An optical encoder on the back of a warm servo motor needs a base that holds its two circuit boards square to the shaft, 40,000 a year. From the motor's aluminium rear face, which has a rim of 50 bore, 2 high, and M2.5 holes at radius 22.3 (165 and 345 degrees), a bearing plate 31 across and its screws rise to 3.5, and only the plate's three screw ears, 7.2 wide at 15, 135 and 255 degrees, reach out to radius 21.1; a 13 mm hub turns in the middle, and a 34 mm code disc on it runs at 9.85. The detector board, 24 wide, lies at 7.0 in the direction of 210 degrees, with M2 screws 20.4 out and 9.2 to each side, and must shift 0.25 each way for alignment before it is fixed, while a 50 mm board lies at 17 on M2 screws at radius 22.3 (30, 150 and 270 degrees).

The base sets the height and squareness of the optics, so I want metal that grows with the motor's aluminium face and doesn't creep under its screws. Die-cast A380 gives floor, skirt and posts in one shot, and only the working faces are machined.

A 49.9 pilot, 2.5 high, drops into the rim. The floor is 3.3 thick with its underside at 4.0, which clears the bearing plate's screws by 0.5. Skirt and screw bosses come down to the motor's face, so the screws clamp solid metal. The hub turns in a 14.6 hole.

The detector board lies in a milled seat 0.3 deep and 24.5 wide, which keeps it flat and gives it its 0.25 of play. Three posts, 4.5 across at the top, carry the upper board at 17. They stand outside the 34 mm disc and are tapped 5.5 deep.

The model, in OpenSCAD:

```openscad
// Encoder base.

$fn = 192;
eps = 0.01;

function polar(radius, degrees) = [radius * cos(degrees), radius * sin(degrees)];
function turned_by(point, degrees) = [
    point[0] * cos(degrees) - point[1] * sin(degrees),
    point[0] * sin(degrees) + point[1] * cos(degrees)
];

REAR_FACE_Z = 63;
CORE_DRAFT = 2;
// machining stock on the casting, and the pilot's chamfer, by which the hub's hole also widens toward the top
STOCK = 0.5;
LEAD_IN = 0.3;
M25_CLEAR = 2.9;
ENCODER_SCREW_R = 22.3;
BASE_SCREW_AT = [for (a = [165, 345]) polar(ENCODER_SCREW_R, a)];
SCREW_BOSS_R = 2.8;
BASE_PILOT_D = 49.9;
BASE_PILOT_H = 2.5;
BASE_R = 25.4;
BASE_SKIRT_R = 22.6;
BASE_H = 7.3;
BASE_FLOOR = 3.3;
BASE_HOLE = 14.6;
BASE_SEAT_DEPTH = 0.3;
POST_AT = [for (a = [30, 150, 270]) polar(ENCODER_SCREW_R, a)];
POST_R = 2.25;
POST_TAP_DEPTH = 5.5;
OPTIC_ANGLE = 210;
DETECTOR_BOARD_X = 10.6;
DETECTOR_BOARD_W = 24;
DETECTOR_BOARD_CORNER = 2.5;
// the screws stand outside the disc, so that they can be tightened once the board is aligned under it
DETECTOR_SCREW_AT = [for (sy = [1, -1]) [20.4, sy * 9.2]];
DETECTOR_PLAY = 0.25;
MAIN_BOARD_Z = 80;

BASE_DETECTOR_AT = [for (p = DETECTOR_SCREW_AT) turned_by(p, OPTIC_ANGLE)];

BASE_PILOT_CUT = [
    [BASE_PILOT_D / 2 - LEAD_IN, 0],
    [BASE_PILOT_D / 2, LEAD_IN],
    [BASE_PILOT_D / 2, BASE_PILOT_H],
    [BASE_PILOT_D / 2 + 1, BASE_PILOT_H + 1]
];
BASE_SEAT_X = DETECTOR_BOARD_X - DETECTOR_PLAY;
BASE_SEAT_W = DETECTOR_BOARD_W + 2 * DETECTOR_PLAY;

post_top = MAIN_BOARD_Z - REAR_FACE_Z;

module base_casting() {
    under = BASE_H - BASE_FLOOR;
    post_h = post_top + STOCK - BASE_H;

    rotate_extrude()
        polygon([
            [BASE_R, -STOCK],
            [BASE_R - (BASE_H + STOCK) * tan(CORE_DRAFT), BASE_H],
            [BASE_HOLE / 2 + LEAD_IN, BASE_H],
            [BASE_HOLE / 2, under],
            [BASE_SKIRT_R - 1.1, under],
            [BASE_SKIRT_R - 0.3, under - 0.8],
            [BASE_SKIRT_R, -STOCK]
        ]);

    // screw bosses
    for (p = concat(BASE_SCREW_AT, BASE_DETECTOR_AT))
        translate([p[0], p[1], -STOCK])
            cylinder(r1 = SCREW_BOSS_R - 0.4, r2 = SCREW_BOSS_R - 0.1, h = under + STOCK + eps);

    // posts of the main board
    for (p = POST_AT)
        translate([p[0], p[1], BASE_H - eps])
            cylinder(r1 = POST_R + post_h * tan(CORE_DRAFT), r2 = POST_R, h = post_h + eps);
}

module through_hole(d) {
    translate([0, 0, -1])
        cylinder(d = d, h = BASE_H + 2);
}

difference() {
    base_casting();

    // pilot and mounting face
    rotate_extrude()
        polygon(concat(
            [[0, 0]],
            BASE_PILOT_CUT,
            [[BASE_PILOT_CUT[3][0], -1], [0, -1]]
        ));

    // tops of the posts
    translate([0, 0, post_top])
        cylinder(r = BASE_R + 1, h = STOCK + 1);

    // seat of the detector board
    rotate(OPTIC_ANGLE)
        translate([BASE_SEAT_X, -BASE_SEAT_W / 2, BASE_H - BASE_SEAT_DEPTH])
            linear_extrude(BASE_SEAT_DEPTH + eps)
                offset(r = DETECTOR_BOARD_CORNER)
                    offset(delta = -DETECTOR_BOARD_CORNER)
                        square([BASE_R, BASE_SEAT_W]);

    for (p = BASE_SCREW_AT)
        translate(p) through_hole(M25_CLEAR);

    for (p = BASE_DETECTOR_AT)
        translate(p) through_hole(2);  // M2

    for (p = POST_AT)
        translate([p[0], p[1], post_top]) {
            // M2
            translate([0, 0, -POST_TAP_DEPTH])
                cylinder(d = 2, h = POST_TAP_DEPTH + eps);
            translate([0, 0, -POST_TAP_DEPTH - 1])
                cylinder(d = 1.6, h = POST_TAP_DEPTH + 1 + eps);
        }
}
```
